- Turns a small camera cradle about a level axis, and is one of its two pivots.
- Datum: outer face of the yoke that holds the cradle, x = 0, outward positive.
- A 686 bearing (6 × 13 × 5 mm) sits flush in that face.
- The cradle's 6 mm bore starts at x = −6.5. A radial M3 set screw meets it at x = −10.5. The camera begins at x = −17.
- Motor pinion: 18 teeth, module 0.8, 20 degrees, teeth from x = 6 to 10, its axis 26.4 mm away.
- Torque: 0.29 N m when the motor stalls on an end stop. At most 60 degrees/s, over 90 degrees.
- Room: a cover's rim lies 25 mm below the axis.
- Inside a closed dome; dry. 120 a year.

Gear and pivot share an axis, so making them in one piece saves a joint that could slip or run out. Brass C360 turns and hobs cleanly and needs no coating.

The 26.4 mm centre distance fixes 48 teeth. The tip diameter is 40 mm, which clears the rim below by 5 mm. The teeth are 4 mm wide and thinned by 0.08 mm for backlash.

The pivot is 5.98 mm in diameter, with room for retaining compound in the bearing, and 15 mm long. It ends 2 mm short of the camera. A 7.6 mm hub bears on the bearing's inner ring only, and is 6 mm long to bring the teeth in line with the pinion's.

A flat 0.5 mm deep takes the set screw, so torque doesn't rest on friction alone. Where it leaves 5.5 mm of shaft, 0.29 N m causes about 9 MPa.

CAD program (CadQuery, mm):

```python
"""Tilt gear. Its axis is z here: z = 0 is the yoke's outer face, and +z points outward, as x does in the brief."""

import math
import cadquery as cq

MODULE, BACKLASH, FACE_W = 0.8, 0.08, 4
TILT_TEETH = 48
PINION_HUB_L = 4
PINION_OFF = 3.5
TILT_BEARING = (6, 13, 5)
SHAFT_PLAY, FLAT_W, FLAT_DEEP = 0.02, 5, 0.5  # room for retaining compound; flats for the set screws
YOKE_OUT = 29
YOKE_WEB = 1.5
CRADLE_SCREW_X = 18.5
TRUNNION_L = 15
TRUNNION_HUB_D = 7.6
TRUNNION_BORE = TILT_BEARING[0]
TRUNNION_D = TRUNNION_BORE - SHAFT_PLAY
MESH_OFF = PINION_OFF + PINION_HUB_L  # from a motor's face to the teeth
TILT_HUB_L = MESH_OFF - YOKE_WEB
TRUNNION_FLAT_Z = CRADLE_SCREW_X - YOKE_OUT


def polar(r, degrees):
    return r * math.cos(math.radians(degrees)), r * math.sin(math.radians(degrees))


def gear_outline(teeth):
    """Involute spur teeth of 20 degrees, one of them on +x."""
    pitch = MODULE * teeth / 2
    base, tip, root = pitch * math.cos(math.radians(20)), pitch + MODULE, pitch - 1.25 * MODULE
    involute = lambda r: math.tan(math.acos(base / r)) - math.acos(base / r)
    half = lambda r: math.degrees((math.pi * MODULE / 2 - BACKLASH) / (2 * pitch) + involute(pitch) - involute(max(r, base)))
    outline = cq.Workplane("XY").moveTo(*polar(root, -half(root)))
    for k in range(teeth):
        a, b = 360 * k / teeth, 360 * (k + 1) / teeth
        outline = (
            outline
            .threePointArc(polar(pitch, a - half(pitch)), polar(tip, a - half(tip)))
            .threePointArc(polar(tip, a), polar(tip, a + half(tip)))
            .threePointArc(polar(pitch, a + half(pitch)), polar(root, a + half(root)))
            .threePointArc(polar(root, (a + b) / 2), polar(root, b - half(root)))
        )
    return outline.close()


def trunnion(hub_l):
    """Its shoulder, at z = 0, bears on a bearing's inner ring."""
    pin = cq.Workplane("XY").circle(TRUNNION_D / 2).extrude(-TRUNNION_L).edges("<Z").chamfer(0.4)
    hub = cq.Workplane("XY").circle(TRUNNION_HUB_D / 2).extrude(hub_l)
    return pin.union(hub)


flat = (
    cq.Workplane("XY")
    .box(TRUNNION_BORE, 2 * FLAT_DEEP, FLAT_W, centered=(True, False, True))
    .translate((0, TRUNNION_BORE / 2 - FLAT_DEEP, TRUNNION_FLAT_Z))
)
teeth = gear_outline(TILT_TEETH).extrude(FACE_W).translate((0, 0, TILT_HUB_L))

result = trunnion(TILT_HUB_L).cut(flat).union(teeth)
```
